- Lifts one corner of a racing quadcopter; turns clockwise seen from above.
- Sits on a motor shoulder 9.4 mm across, round a 5 mm stud that stands 12 mm high. A nut needs the top 6 mm of it.
- Lift: 4.6 N at 20,000 rpm, with no more than 0.05 N m from the motor. Unloaded at 11.1 V, the motor could reach 25,500 rpm.
- Room: the aircraft's nose comes to about 67 mm from the axis.
- It strikes grass and branches, and is thrown away when chipped, so it must be cheap.
- 60,000 a year, plus spares.

The nose leaves room for a 127 mm propeller with some 4 mm to spare. Two blades with 76 mm pitch should give the lift within the motor's torque; a thrust test must prove it.

PA6-GF30 is injection moulded in a two-part mould. Each blade weighs about 1.1 g with its centre 31 mm out, so at 20,000 rpm it pulls with roughly 150 N. On some 12 mm² at the root, where it leaves the hub, that is about 12 MPa; bending adds to it.

True pitch is kept from about 34 mm radius outward. Further in, the slope is held at 0.36. At 8 mm radius, full pitch would make the blade nearly 13 mm tall, on a hub of 6 mm.

The sections are cambered, thinning from 2 mm at the root to 1.1 mm at the tip, with a 0.5 mm trailing edge that the melt can fill. The hub is 10 mm across and 6 mm high, with a 5.1 mm bore and a small lead-in.

CAD program (CadQuery, mm):

```python
"""Propeller CW."""

import math
import cadquery as cq

LEAD_IN = 0.3
PROP_PITCH, HUB_D, HUB_H, HUB_BORE, BLADE_SLOPE = 76, 10, 6, 5.1, 0.36
BLADE = [  # radius, leading edge, trailing edge, height of the leading edge, thickness
    (3, 3.4, -3, 4.7, 2), (8, 4.6, -3.8, 5.4, 2), (14, 5.8, -5, 6.1, 1.8), (22, 6.6, -6.4, 6.7, 1.6), (32, 6.6, -7.2, 7.1, 1.5),
    (42, 5.8, -7, 7.2, 1.3), (51, 4.7, -6.2, 7.3, 1.2), (58, 3.6, -5.2, 7.4, 1.2), (61.5, 3, -3.9, 7.5, 1.1), (63.4, 2.5, -1.4, 7.5, 1.1)]
AEROFOIL = [  # share of the chord from the nose, of the thickness, and of the camber
    (0, 0, 0), (0.02, 0.39, 0.1), (0.08, 0.72, 0.36), (0.18, 0.94, 0.7), (0.35, 1, 0.98), (0.55, 0.95, 0.94), (0.78, 0.78, 0.6), (0.94, 0.62, 0.18)]
CAMBER, TRAILING_EDGE = 0.035, 0.5  # of the chord; the least land that the mould fills


def blade_edges(row, hand):
    """A section's nose and the middle of its trailing edge, as (y, z)."""
    radius, lead, trail, high, _ = row
    slope = min(PROP_PITCH / (2 * math.pi * radius), BLADE_SLOPE)
    return (hand * lead, high), (hand * trail, high - slope * (lead - trail))


def aerofoil(row, hand):
    """Points from the trailing edge over the back, round the nose and along the face."""
    nose, tail = (cq.Vector(*p) for p in blade_edges(row, hand))
    camber = CAMBER * (tail - nose).Length
    back, face = ([nose + (tail - nose) * along + cq.Vector(0, camber * bow + side * row[4] * full / 2) for along, full, bow in AEROFOIL]
                  + [tail + cq.Vector(0, side * TRAILING_EDGE / 2)]
                  for side in (1, -1))
    return back[::-1] + face[1:]


hand = -1

steps = [math.sqrt(along) for along, _, _ in AEROFOIL] + [1]
steps = [-step for step in steps[:0:-1]] + steps
sections = [
    cq.Workplane("YZ", origin=(row[0], 0, 0))
    .spline(aerofoil(row, hand), parameters=steps)
    .close()
    .val()
    for row in BLADE
]
blade = cq.Workplane(obj=cq.Solid.makeLoft(sections))

propeller = (
    cq.Workplane("XZ")
    .polyline([
        (HUB_BORE / 2 + LEAD_IN, 0),
        (HUB_D / 2 - 0.06, 0),
        (HUB_D / 2, HUB_H / 2),
        (HUB_D / 2 - 0.06, HUB_H),
        (HUB_BORE / 2, HUB_H),
        (HUB_BORE / 2, LEAD_IN),
    ])
    .close()
    .revolve(360, (0, 0, 0), (0, 1, 0))
    .union(blade)
    .union(blade.rotate((0, 0, 0), (0, 0, 1), 180))
)

result = propeller
```
